One a year is needed of the plate that closes a walking robot's pelvis, carries its waist and holds the upper bearing and gearmotor of each leg's turning axis. From the hip line's centre on the underside (x left, y aft), 17 x 26 x 5 bearings sit at (±60, 0), reaching 3 mm below; gearheads (9 pilot, four M3 on a 12 square with two sides along the line to the hip) stand on top at (±82.6, 8.2), sensor screws (M2, threaded into this plate) at (±52, -13.9), cover screws (M2.5, likewise) at (±65.1, 15.2) and (±73.7, -8.3), cable grommets for 12 mm holes at (±13, 33); the frame below has M3 threads at (±95, -37), (±95, 41), (±48, -40), (±43, -31), (±43, 30) and 3 mm dowels at (±83, -40), (±43, 23); the waist's M3 threads are at (-30, 16), (-30, -34), (36.5, 14), (36.5, -6). Each leg tips its shaft with 11 N m across bearings 16 mm apart; the waist adds 10 N m.

The leg's tipping moment decides this plate: 11 / 0.016 = 690 N sideways on each bearing. The seats must also stay in line with those in the plate below. I mill it from 6061 plate, from below and in one set-up, so that both seats and all four dowel holes share one datum.

The plate is 3 mm thick, too thin for a 5 mm bearing. A 29 mm boss under each hip adds 3 mm, which holds the seat and leaves a 1 mm lip above it. Making the whole plate 6 mm would nearly double its mass.

The gearheads' screws are countersunk from below, so their cones take the drive's reaction. The outline is 206 x 90 mm, enough to surround the outer screws. Nine windows lighten it and leave bands between hips, waist and frame screws.

The part in build123d (millimetres):

```python
"""Pelvis top."""

import math
from build123d import *

WALL = 5
PLATE = 3
LEAD = 0.3  # lead-in on seats, pilots and journals
CLEAR = {2: 2.4, 2.5: 2.9, 3: 3.4, 4: 4.5}
SLIP = 0.04  # comes off every pilot and running pin
GRIP = 0.01  # comes off the seat of every bearing (M7); half of it goes on the journal (k5)
DOWEL = 3
DOWEL_FREE = DOWEL + SLIP / 2
IDLER_D = 16
IDLER_FLANGE_T = 1
POT_EAR = 16
GAP = 4  # from a link, and from the ring of its idler bearing, to the cheek that carries it
INPUT_BEARING_D = 10
MODULE = 0.8
PINION_TEETH = 20
WHEEL_TEETH = 40
CENTRES = MODULE * (PINION_TEETH + WHEEL_TEETH) / 2
UNIT_NEAR = -20
UNIT_FAR = 38
POST = 8
FRAME_H = 20
HORN_FACE = 6
MAIN_D = 24
TAIL_D = 16
BEARING_W = 5
TAIL_SEAT = FRAME_H - PLATE
HIP_D = 26
HIP_SHOULDER = 23.5
HIP_BOSS = 29
MAIN_FIT, TAIL_FIT, HIP_FIT, INPUT_FIT, IDLER_FIT = (d - GRIP for d in (MAIN_D, TAIL_D, HIP_D, INPUT_BEARING_D, IDLER_D))
GEARHEAD_PILOT = 9
GEARHEAD_SCREW = 6
GEARHEAD_SCREWS = [(i * GEARHEAD_SCREW, j * GEARHEAD_SCREW) for i in (1, -1) for j in (1, -1)]
CASE_SCREWS = [(10, 12.5), (10, -12.5)]
POST_X = (UNIT_NEAR + POST / 2, UNIT_FAR - POST / 2)
SIDE_HOLE = 8
FORK_HALF = 44  # half the room between two cheeks
UNIT_FACE = FORK_HALF - HORN_FACE
IDLER_WALL_T = WALL
IDLER_WALL_HOLES = (-14, 6)
IDLER_WALL_TAP = WALL / 2
IDLER_WALL_FACE = FORK_HALF - GAP - IDLER_FLANGE_T - IDLER_WALL_T
UNIT_SCREWS = [(x, UNIT_FACE - SIDE_HOLE) for x in POST_X]
WALL_SCREWS = [(x, -IDLER_WALL_FACE - IDLER_WALL_TAP) for x in IDLER_WALL_HOLES]
HIP_X = 60
PELVIS_W = 206
PELVIS_FRONT = -43
PELVIS_REAR = 47
YAW_SWING = 20
HIP_EAR = 40  # the ears of their potentiometers are turned forward, clear of the waist's cheeks
PELVIS_BAR_Y = -40
PELVIS_BAR_SCREW = 48
PELVIS_BAR_DOWEL = 83
PELVIS_SPACERS = [(k * x, y) for k in (1, -1) for x, y in ((95, -37), (95, 41))]
WEB_X = 43
WEB_SCREWS = (-31, 30)
WEB_DOWEL = 23
PELVIS_SCREWS = PELVIS_SPACERS + [(k * x, y) for k in (1, -1) for x, y in ((PELVIS_BAR_SCREW, PELVIS_BAR_Y), *((WEB_X, y) for y in WEB_SCREWS))]
PELVIS_DOWELS = [(k * PELVIS_BAR_DOWEL, PELVIS_BAR_Y) for k in (1, -1)]  # they keep the seats of the two plates in line
WEB_DOWELS = [(k * WEB_X, WEB_DOWEL) for k in (1, -1)]
WAIST_SCREWS = [(-v, -u) for u, v in UNIT_SCREWS + WALL_SCREWS]
GROMMET_HOLE = 12
PELVIS_GROMMET = (13, 33)
X, Y, Z, O = Vector(1, 0, 0), Vector(0, 1, 0), Vector(0, 0, 1), Vector(0, 0, 0)
ON_BASE = (Align.CENTER, Align.CENTER, Align.MIN)


def polar(r, angle, centre=(0, 0)):
    return centre[0] + r * math.cos(math.radians(angle)), centre[1] + r * math.sin(math.radians(angle))


def moved(points, by):
    return [(x + by[0], y + by[1]) for x, y in points]


def section(outline):
    """Half the section of a round piece, closed along its axis."""
    points = [(0, outline[0][1]), *outline, (0, outline[-1][1])]
    points = [p for p, before in zip(points, [None, *points]) if p != before]
    return Face(Wire.make_polygon([(r, 0, z) for r, z in points]))


def frame(at=O, z=Z, x=None):
    return Plane(at, x_dir=x or (Y if abs(Vector(z).X) > 0.5 else X), z_dir=z).location


def drill(d, points):
    with Locations(*points):
        Hole(d / 2)


def countersink(size, points, z, way=Z):
    with Locations(*(frame((*p, z), way) for p in points)):
        CounterSinkHole(CLEAR[size] / 2, 1.12 * size, counter_sink_angle=90)


def seat(d, points, way, depth):
    """Bores with a lead-in at the mouth, which opens toward way."""
    tool = Solid.revolve(section([(d / 2, -depth), (d / 2, -LEAD), (d / 2 + LEAD, 0)]), 360, Axis.Z)
    with Locations(*(frame(p, way) for p in points)):
        add(tool, mode=Mode.SUBTRACT)


def window(centre, width, height, radius):
    """A rounded opening, in a sketch."""
    with Locations(centre):
        RectangleRounded(width, height, radius, mode=Mode.SUBTRACT)


def panel(x0, x1, y0, y1, radius=1):
    """A rounded rectangle between its edges, in a sketch."""
    with Locations(((x0 + x1) / 2, (y0 + y1) / 2)):
        RectangleRounded(x1 - x0, y1 - y0, radius)


def bearing_seat(fit, shoulder, points, z, way):
    seat(fit, [(*p, z) for p in points], way, BEARING_W)
    drill(shoulder, points)


def turned_to(points, angle, centre):
    return [polar(math.hypot(*p), angle + math.degrees(math.atan2(p[1], p[0])), centre) for p in points]


def lid_holes(centre, angle, z, inward, ear=0):
    """What a lid takes: the gearhead's face, countersunk from the inside at z, and the screws of case and potentiometer."""
    for d, points in ((GEARHEAD_PILOT, [(CENTRES, 0)]), (2.5, CASE_SCREWS), (2, [polar(-POT_EAR, ear)])):
        drill(d, turned_to(points, angle, centre))
    countersink(3, turned_to(moved(GEARHEAD_SCREWS, (CENTRES, 0)), angle, centre), z, inward)


HIPS, HIP_SWINGS = [(HIP_X, 0), (-HIP_X, 0)], (YAW_SWING, 180 - YAW_SWING)
PELVIS_GROMMETS = [(k * PELVIS_GROMMET[0], PELVIS_GROMMET[1]) for k in (1, -1)]


def pelvis_outline(*middle):
    with BuildSketch() as outline:
        panel(-PELVIS_W / 2, PELVIS_W / 2, PELVIS_FRONT, PELVIS_REAR, 4)
        for opening in middle:
            window(*opening, 7)
        for k in (1, -1):
            window((k * 69.5, 32.5), 41, 21, 6)
            window((k * 70, -25.5), 40, 17, 6)
            window((k * 91, -9.5), 16, 11, 5)
    return outline.sketch


with BuildPart() as plate:
    extrude(pelvis_outline(((2, -9), 56, 52), *(((k * 30, 34), 15, 18) for k in (1, -1))), PLATE)
    with Locations(*((*p, TAIL_SEAT - FRAME_H) for p in HIPS)):
        Cylinder(HIP_BOSS / 2, FRAME_H - TAIL_SEAT, align=ON_BASE)
    bearing_seat(HIP_FIT, HIP_SHOULDER, HIPS, TAIL_SEAT - FRAME_H, -Z)
    for hip, angle, ear in zip(HIPS, HIP_SWINGS, (HIP_EAR, -HIP_EAR)):
        lid_holes(hip, angle, 0, -Z, ear)
    drill(CLEAR[3], PELVIS_SCREWS + WAIST_SCREWS)
    drill(DOWEL_FREE, PELVIS_DOWELS + WEB_DOWELS)
    drill(GROMMET_HOLE, PELVIS_GROMMETS)

result = plate.part
```
